The central body of a small outdoor rover holds a plug-in module above a control board. Datum: middle of the belly, x right, y forward, z up; the deck is at z = 72.

- Module: body 54 x 107, down to z = 20 on a 3 mm floor plate; arms 86 x 30, down to z = 40.
- Floor plate: M2 screws at (0, 0) and (±20.5, ±46).
- Two spring clips: M2 screws at (±35.5, -9, 40); an 8 mm tongue ends at y = 18.5 and slides forward by up to 1 mm.
- End boxes on y = ±69: M3 screws at x = ±48, z = 16 and 56; 3 mm dowels at z = 36.
- Side housings on x = ±56; plugs up to 9.2 x 7.5 mm pass through the sides at z = 54, at y = ±51 on both and also at y = -28 on the left; plugs up to 11 x 5 mm pass through the ends at x = 0 and ±13, between z = 8 and 52.
- Hatch, 3 mm, flush below: M3 screws at (±48, ±61); 7.6 mm holes for drains at (6, 51.5) and (-6, -51.5).
- Board 96 x 76, bare at z = 8.6 in its middle, parts elsewhere up to z = 14.6; plugs and the charger's coil up to z = 25 beyond |x| = 30.5.
- The module presses with 194 N in a drop.
- Rain in the bay must not reach the board.
- 100 a year.

Rain decides the shape: the bay is a closed tub, and two 7 mm tubes with 4 mm bores drain it through the belly. At 100 a year I print it in PETG, deck down. The tub's floor and the arms' floors then need support, which comes out through the bay.

Outer walls are 3 mm and bay walls 2.5 mm. The tub's bottom is 2 mm. Under 194 N spread over 55 x 108 mm, a strip hinged at both edges sees about 19 MPa, and the floor plate helps.

Columns in the corners, 13 mm square, hold the inserts for both the hatch and the end boxes. The arms' floors are 8 mm thick, so that the clips' screw holes stay blind. The wall in front of each arm is 6.5 mm, because the clip's tongue slides into a blind pocket 4 mm deep there. Ports 10 mm wide let finished plugs through, the widest one upright. A 1.5 mm ledge round the belly carries the hatch.

The part in build123d (millimetres):

```python
"""Hull. Deck, bay and four walls, open at the belly. The bay is a closed tub, which drains through the belly."""

from build123d import *

HULL_W, HULL_L, HULL_H = 112, 138, 72
WALL, THIN_WALL = 3, 2.5
PLAY = 0.2  # on the diameter, round the dowels
SEAM, LEAD_IN = 0.4, 0.4
COLUMN = 13  # corner columns of the hull
REBATE = 1.5  # lap of the belly hatch, and what is left under the blind screw holes
PORT_W, SIDE_PORT_H, END_PORT_H = 10, 16, 44  # cable ports
MOTOR_PORT_Y, POWER_PORT_Y, SIDE_PORT_Z = HULL_L / 2 - COLUMN - PORT_W / 2, -28, 54
DRAIN_D = 4
END_PORT_PITCH, END_PORT_Z = 13, 30
BAY_W, BAY_L, BAY_DEPTH, BAY_CHAMFER = 55, 108, 52, 2
NOTCH_W, NOTCH_L, NOTCH_DEPTH, NOTCH_FLOOR = 87, 31, 32, 8
FLOOR_Z = HULL_H - BAY_DEPTH
TUB_Z = FLOOR_Z - WALL
TUB_T = 2
BAY_DRAINS, DRAIN_TUBE_D = [(6, 51.5), (-6, -51.5)], 7
FLOOR_SCREWS = [(0, 0), *((x, y) for x in (-20.5, 20.5) for y in (-46, 46))]
CLIP_HOLE_Y = -9
CLIP_TAB_W = 8
CLIP_X = (BAY_W + NOTCH_W) / 4
TAB_POCKET_L, TAB_POCKET_H = 4, 1.5
HATCH_SCREWS = [(x, y) for x in (-48, 48) for y in (-61, 61)]
POST_D = 8
CAP_SCREWS = [(x, y) for x in (-48, 48) for y in (-20, 20)]  # of the end boxes: x across, y up from mid-height
CAP_DOWELS = [(-48, 0), (48, 0)]
M2_POCKET, M3_POCKET = (1.5, 6), (2, 7.5)  # radius and depth
DOWEL_D, DOWEL_L = 3, 10
UP = (Align.CENTER, Align.CENTER, Align.MIN)
DOWN = (Align.CENTER, Align.CENTER, Align.MAX)
HALF_TURN = Location((0, 0, 0), 180)


def seats(points, z, way=1):
    """Places at height z whose own z points up (way 1) or down (way -1)."""
    return [Location((x, y, z), (0 if way > 0 else 180, 0, 0)) for x, y in points]


REAR_END = Location((0, -HULL_L / 2, HULL_H / 2), (90, 0, 0))
ENDS = [HALF_TURN * REAR_END, REAR_END]
CLIP_SEATS = seats([(x, CLIP_HOLE_Y) for x in (-CLIP_X, CLIP_X)], HULL_H - NOTCH_DEPTH)
FLOOR_SEATS = seats(FLOOR_SCREWS, TUB_Z)
HULL_SEATS = seats(HATCH_SCREWS, WALL, -1) + [end * seat for end in ENDS for seat in seats(CAP_SCREWS, 0)]

with BuildPart() as hull:
    Box(HULL_W, HULL_L, HULL_H, align=UP)
    chamfer(hull.edges().group_by(Axis.Z)[-1], SEAM)
    with BuildSketch():
        Rectangle(HULL_W - 2 * WALL, HULL_L - 2 * WALL)
        with GridLocations(HULL_W - COLUMN, HULL_L - COLUMN, 2, 2):
            Rectangle(COLUMN, COLUMN, mode=Mode.SUBTRACT)
    extrude(amount=HULL_H - WALL, mode=Mode.SUBTRACT)
    Box(HULL_W - 2 * REBATE, HULL_L - 2 * REBATE, WALL, align=UP, mode=Mode.SUBTRACT)
    # the bay and its two notches hang from the deck; the notches' front wall is thicker, for the clips' tabs
    with Locations((0, 0, HULL_H)):
        Box(BAY_W + 2 * THIN_WALL, BAY_L + 2 * THIN_WALL, HULL_H - TUB_Z + TUB_T, align=DOWN)
        with Locations((0, TAB_POCKET_L / 2)):
            Box(NOTCH_W + 2 * THIN_WALL, NOTCH_L + 2 * THIN_WALL + TAB_POCKET_L, NOTCH_DEPTH + NOTCH_FLOOR, align=DOWN)
        Box(BAY_W, BAY_L, HULL_H - TUB_Z, align=DOWN, mode=Mode.SUBTRACT)
        Box(NOTCH_W, NOTCH_L, NOTCH_DEPTH, align=DOWN, mode=Mode.SUBTRACT)
    chamfer(hull.faces().sort_by(Axis.Z)[-1].inner_wires()[0].edges(), BAY_CHAMFER)
    # blind bosses for the floor's screws, and two drain tubes
    with Locations(*FLOOR_SEATS):
        Cylinder(POST_D / 2, M2_POCKET[1] + REBATE, align=DOWN)
        Cylinder(*M2_POCKET, align=DOWN, mode=Mode.SUBTRACT)
    with Locations(*BAY_DRAINS):
        Cylinder(DRAIN_TUBE_D / 2, TUB_Z, align=UP)
    chamfer(hull.edges().group_by(Axis.Z)[0].filter_by(GeomType.CIRCLE), LEAD_IN)
    with Locations(*BAY_DRAINS):
        Cylinder(DRAIN_D / 2, TUB_Z, align=UP, mode=Mode.SUBTRACT)
    # cable ports to the side housings and the end boxes; each passes its lead's plug
    ports = [(side, end * MOTOR_PORT_Y) for side in (-1, 1) for end in (-1, 1)] + [(-1, POWER_PORT_Y)]
    with Locations(*[(side * (HULL_W - WALL) / 2, y, SIDE_PORT_Z) for side, y in ports]):
        Box(WALL, PORT_W, SIDE_PORT_H, mode=Mode.SUBTRACT)
    with Locations(*ENDS):
        with Locations(*[(k * END_PORT_PITCH, END_PORT_Z - HULL_H / 2) for k in (-1, 0, 1)]):
            Box(PORT_W, END_PORT_H, WALL, align=DOWN, mode=Mode.SUBTRACT)
        with Locations(*CAP_DOWELS):
            Cylinder(DOWEL_D / 2 + PLAY / 2, DOWEL_L / 2, align=DOWN, mode=Mode.SUBTRACT)
    with Locations(*HULL_SEATS):
        Cylinder(*M3_POCKET, align=DOWN, mode=Mode.SUBTRACT)
    with Locations(*CLIP_SEATS):
        Cylinder(M2_POCKET[0], NOTCH_FLOOR - REBATE, align=DOWN, mode=Mode.SUBTRACT)
        with Locations((0, (NOTCH_L + TAB_POCKET_L) / 2 - CLIP_HOLE_Y)):  # blind pocket in which the clip's tab slides and dips
            Box(CLIP_TAB_W + 1, TAB_POCKET_L, TAB_POCKET_H, align=UP, mode=Mode.SUBTRACT)

result = hull.part
```
